- Conductor in a surge arrester, from a wire terminal to a spring contact. 40,000 a year.
- Datum: the terminal screw's axis (x = 0) and the plane against which the wire is pressed from below (z = 0).
- The wire bears over x -6 to 6 with 4.5 kN. Two feet of a brass saddle, 9 mm wide, take this force on top, at 4.4 to 6 mm either side of the axis.
- The clamp round the bar is 10 mm wide inside and leaves 2.2 mm of height for it. Beyond x 6.3 the housing is 14.5 mm wide.
- The spring contact has a flat back, 8 mm wide, to be welded on at x 32.7, facing away from the terminal. Its middle is at z 6.4, 1.75 mm to one side of the screw's axis (y -1.75), and it is 7.6 mm high. Nothing may rise above z 15.
- Surge: 12.5 kA, 10/350 µs (39 kJ/Ω).
- Steady current: 80 A, from the wire up through the bar into the saddle's feet.
- The presses take strip up to 2 mm.

The path is a flat run and one upturned leg, so it is blanked and bent from strip. I take the full 2 mm the presses allow, in hard brass, then tin it.

In the clamp the bar narrows to a 9 mm tongue. Behind it, it widens to 14 mm to use the housing. Even the tongue's 18 mm² warms by only 39,000 × 6.2e-8 / ((18e-6)² × 3.2e6) = 2.3 K in a surge. The steady 80 A only cross the bar's 2 mm to the saddle's feet, 28.8 mm² in all, and lose 80² × 6.2e-8 × 0.002 / 28.8e-6 = 0.03 W in it. So copper isn't needed.

The leg turns up with a 2 mm inside radius, one thickness. Its outer face is straight from z 4, below the flat middle of the contact's back, and ends at z 12.8, above the contact.

The tongue is the weak spot. If the wire pressed evenly, bending between the feet would reach 2250 N × 2.2 mm / 6 mm³ = 825 MPa, more than brass stands. It will bow until the wire bears mostly below the feet; that has to be tested at full torque.

The model, in CadQuery:

```python
"""Lower bar. Here z = 0 is the middle of its thickness, 1 mm above the brief's datum."""

import cadquery as cq

HEIGHT = 77.1
SLOT_PLAY = 0.3                                       # between the clamp and its pocket in the housing
PLUG_Z = 36
STEP_Z = 43.6
TERMINALS = [(12.5, STEP_Z), (32.5, HEIGHT)]
HEAD_H = 3.4
ROOF_T = 2.2                                          # keeps a fingertip off the live screw head
LUG_GAP = 2
SADDLE_T = 1.6
BAR_T, BAR_R, BAR_W, TONGUE_W = 2, 2, 14, 9
CAGE_T = 2
CAGE_L = 12
CAGE_OPEN = 8.4
CAGE_LAP = 0.05
SADDLE_Z = -ROOF_T - 0.1 - HEAD_H - LUG_GAP
CAGE_STROKE = CAGE_OPEN - 0.1
CAGE_H = CAGE_OPEN + BAR_T + 0.2
CAGE_Z = SADDLE_Z - SADDLE_T - 0.15 - CAGE_STROKE - CAGE_H - 3 * CAGE_T - CAGE_LAP
BAR_Z = CAGE_Z + CAGE_T + CAGE_OPEN + BAR_T / 2
POCKET_X = CAGE_L / 2 + SLOT_PLAY
LEG_X, LEG_END = 44.2, 3.6


def strip(points, t, r):
    """Section of a bent strip from the corners of its middle line."""
    (x0, z0), (x1, _), (_, z1) = points
    h = t / 2
    bend_x, bend_z = x1 - h - r, z0 + h + r
    return (
        cq.Workplane("XZ")
        .moveTo(x0, z0 - h)
        .lineTo(bend_x, z0 - h)
        .tangentArcPoint((x1 + h, bend_z), relative=False)
        .lineTo(x1 + h, z1)
        .lineTo(x1 - h, z1)
        .lineTo(x1 - h, bend_z)
        .tangentArcPoint((bend_x, z0 + h), relative=False)
        .lineTo(x0, z0 + h)
        .close()
    )


def bar_line(tier):
    x, z = TERMINALS[tier]
    return [(-CAGE_L / 2, 0), (LEG_X - x, 0), (LEG_X - x, PLUG_Z + (LEG_END if tier else -LEG_END) - z - BAR_Z)]


tier = 0

bar = strip(bar_line(tier), BAR_T, BAR_R).extrude(BAR_W / 2, both=True)

tongue_sides = (
    cq.Workplane("XY")
    .pushPoints([((POCKET_X - CAGE_L) / 2, s * (TONGUE_W / 2 + BAR_W) / 2) for s in (-1, 1)])
    .rect(POCKET_X + CAGE_L, BAR_W - TONGUE_W / 2)
    .extrude(BAR_T, both=True)
)

result = bar.cut(tongue_sides)
```
